A bench vise carries its maker's name and size on one side wall, on a separate plate.

The wall is flat, vertical painted iron. Four blind holes are ready in it, on a rectangle 40.5 mm long and 17.5 mm high, for grooved pins of 2 mm diameter and 4 mm length with 3.5 mm round heads. Around the centre of that rectangle, 60 x 40 mm of wall is free.

The plate carries no load. It must lie flat, stay legible among oil and filings, and have no corner that catches a sleeve or cuts a hand. Small errors in the drilled holes must not stop it from fitting. The need is 20,000 a year at very low cost.

With no load to carry, the plate only has to be flat, clean, legible and cheap. Aluminium 1050-H14 strip, 0.8 mm thick, doesn't rust and blanks easily. One compound die pierces and blanks it in a stroke, which pays at 20,000 a year.

The outline is 47 x 24 mm, inside the free area. Its holes are 2.5 mm for the 2 mm pins, so each can be 0.25 mm out of place, and the 3.5 mm heads still cover them. They sit 3.25 mm in from the edges, which leaves 2 mm of metal, enough for the die to pierce without tearing.

The thin sheet leaves 3.2 mm of each pin in the iron. Corners have a 1 mm radius, and tumbling takes off the blanking burr.

A blank plate would tell neither the maker's name nor the size. Both are stamped 0.2 mm deep into the front of the strip ahead of the blanking die, so wiping off oil and filings doesn't take them away. Capitals and figures are 5 mm high; two lines with a 2 mm gap take 12 mm of the 14 mm between the upper and lower pin heads.

The lower line reads 152 mm, the width of the jaws. The brief doesn't give the maker's name, so the word MAKER holds its place on the upper line, where about eight capitals fit. The lead engineer must supply the name before the stamp is cut.

CAD program (FreeCAD, mm):

```python
"""Nameplate."""

import FreeCAD as App
import Part
from FreeCAD import Vector

PLATE_L = 47
PLATE_H = 24
PLATE_T = 0.8
PLATE_R = 1
PLATE_HOLE = 2.5
RIVET_GRID = (PLATE_L - 6.5, PLATE_H - 6.5, 2, 2)
MAKER, SIZE = "MAKER", "152 mm"  # the first holds the place of the maker's name
FONT_SIZE, LETTER_DEPTH, LINE_PITCH = 7, 0.2, 7  # this font size gives capitals 5 mm high

# DejaVu Sans, in font units: advance width, then the outlines, outer one first.
# (x, y) is a line to that point, (cx, cy, x, y) a quadratic curve.
FONT_EM = 2048
FONT_ASCENT = 1901
FONT_LINE = 2384
GLYPHS = {
    " ": (651, []),
    "M": (1767, [
        [(201, 1493), (502, 1493), (883, 477), (1266, 1493), (1567, 1493),
         (1567, 0), (1370, 0), (1370, 1311), (985, 287), (782, 287),
         (397, 1311), (397, 0), (201, 0)],
    ]),
    "A": (1401, [
        [(586, 1493), (815, 1493), (1384, 0), (1174, 0), (1038, 383),
         (365, 383), (229, 0), (16, 0)],
        [(700, 1294), (426, 551), (975, 551)],
    ]),
    "K": (1343, [
        [(201, 1493), (403, 1493), (403, 862), (1073, 1493), (1333, 1493),
         (592, 797), (1386, 0), (1120, 0), (403, 719), (403, 0), (201, 0)],
    ]),
    "E": (1294, [
        [(201, 1493), (1145, 1493), (1145, 1323), (403, 1323), (403, 881),
         (1114, 881), (1114, 711), (403, 711), (403, 170), (1163, 170),
         (1163, 0), (201, 0)],
    ]),
    "R": (1423, [
        [(909, 700), (974, 678, 1035.5, 606), (1097, 534, 1159, 408),
         (1364, 0), (1147, 0), (956, 383), (882, 533, 812.5, 582),
         (743, 631, 623, 631), (403, 631), (403, 0), (201, 0), (201, 1493),
         (657, 1493), (913, 1493, 1039, 1386), (1165, 1279, 1165, 1063),
         (1165, 922, 1099.5, 829), (1034, 736, 909, 700)],
        [(403, 1327), (403, 797), (657, 797), (803, 797, 877.5, 864.5),
         (952, 932, 952, 1063), (952, 1194, 877.5, 1260.5),
         (803, 1327, 657, 1327)],
    ]),
    "1": (1303, [
        [(254, 170), (584, 170), (584, 1309), (225, 1237), (225, 1421),
         (582, 1493), (784, 1493), (784, 170), (1114, 170), (1114, 0),
         (254, 0)],
    ]),
    "5": (1303, [
        [(221, 1493), (1014, 1493), (1014, 1323), (406, 1323), (406, 957),
         (450, 972, 494, 979.5), (538, 987, 582, 987), (832, 987, 978, 850),
         (1124, 713, 1124, 479), (1124, 238, 974, 104.5),
         (824, -29, 551, -29), (457, -29, 359.5, -13), (262, 3, 158, 35),
         (158, 238), (248, 189, 344, 165), (440, 141, 547, 141),
         (720, 141, 821, 232), (922, 323, 922, 479), (922, 635, 821, 726),
         (720, 817, 547, 817), (466, 817, 385.5, 799), (305, 781, 221, 743)],
    ]),
    "2": (1303, [
        [(393, 170), (1098, 170), (1098, 0), (150, 0), (150, 170),
         (265, 289, 463.5, 489.5), (662, 690, 713, 748),
         (810, 857, 848.5, 932.5), (887, 1008, 887, 1081),
         (887, 1200, 803.5, 1275), (720, 1350, 586, 1350),
         (491, 1350, 385.5, 1317), (280, 1284, 160, 1217), (160, 1421),
         (282, 1470, 388, 1495), (494, 1520, 582, 1520),
         (814, 1520, 952, 1404), (1090, 1288, 1090, 1094),
         (1090, 1002, 1055.5, 919.5), (1021, 837, 930, 725),
         (905, 696, 771, 557.5), (637, 419, 393, 170)],
    ]),
    "m": (1995, [
        [(1065, 905), (1134, 1029, 1230, 1088), (1326, 1147, 1456, 1147),
         (1631, 1147, 1726, 1024.5), (1821, 902, 1821, 676), (1821, 0),
         (1636, 0), (1636, 670), (1636, 831, 1579, 909),
         (1522, 987, 1405, 987), (1262, 987, 1179, 892),
         (1096, 797, 1096, 633), (1096, 0), (911, 0), (911, 670),
         (911, 832, 854, 909.5), (797, 987, 678, 987),
         (537, 987, 454, 891.5), (371, 796, 371, 633), (371, 0), (186, 0),
         (186, 1120), (371, 1120), (371, 946), (434, 1049, 522, 1098),
         (610, 1147, 731, 1147), (853, 1147, 938.5, 1085),
         (1024, 1023, 1065, 905)],
    ]),
}


def outline_prism(outline, x0, y0, z0, height):
    """One closed glyph outline, extruded upwards from z0."""
    scale = FONT_SIZE / FONT_EM

    def point(x, y):
        return Vector(x0 + x * scale, y0 + y * scale, z0)

    start = last = point(*outline[0])
    edges = []
    for segment in outline[1:]:
        end = point(*segment[-2:])
        if len(segment) == 4:
            curve = Part.BezierCurve()
            curve.setPoles([last, point(*segment[:2]), end])
            edges.append(curve.toShape())
        else:
            edges.append(Part.LineSegment(last, end).toShape())
        last = end
    if last.distanceToPoint(start) > 1e-6:
        edges.append(Part.LineSegment(last, start).toShape())
    return Part.Face(Part.Wire(edges)).extrude(Vector(0, 0, height))


def text_solids(text, y):
    """The letters of one line, centred on x = 0 and the given y."""
    scale = FONT_SIZE / FONT_EM
    x = -sum(GLYPHS[char][0] for char in text) * scale / 2
    baseline = y + (FONT_LINE / 2 - FONT_ASCENT) * scale
    solids = []
    for char in text:
        advance, outlines = GLYPHS[char]
        prisms = [
            outline_prism(outline, x, baseline, PLATE_T - LETTER_DEPTH, LETTER_DEPTH)
            for outline in outlines
        ]
        if prisms:
            letter = prisms[0]
            for counter in prisms[1:]:
                letter = letter.cut(counter)
            solids.append(letter)
        x += advance * scale
    return solids


plate = Part.makeBox(PLATE_L, PLATE_H, PLATE_T, Vector(-PLATE_L / 2, -PLATE_H / 2, 0))
corners = [
    e for e in plate.Edges
    if abs(e.Vertexes[0].Z - e.Vertexes[1].Z) > PLATE_T / 2
]
plate = plate.makeFillet(PLATE_R, corners)

pitch_x, pitch_y, count_x, count_y = RIVET_GRID
holes = [
    Part.makeCylinder(
        PLATE_HOLE / 2,
        PLATE_T + 2,
        Vector((i - (count_x - 1) / 2) * pitch_x, (j - (count_y - 1) / 2) * pitch_y, -1),
    )
    for i in range(count_x)
    for j in range(count_y)
]

letters = text_solids(MAKER, LINE_PITCH / 2) + text_solids(SIZE, -LINE_PITCH / 2)

result = plate.cut(holes + letters)
Part.show(result)
```
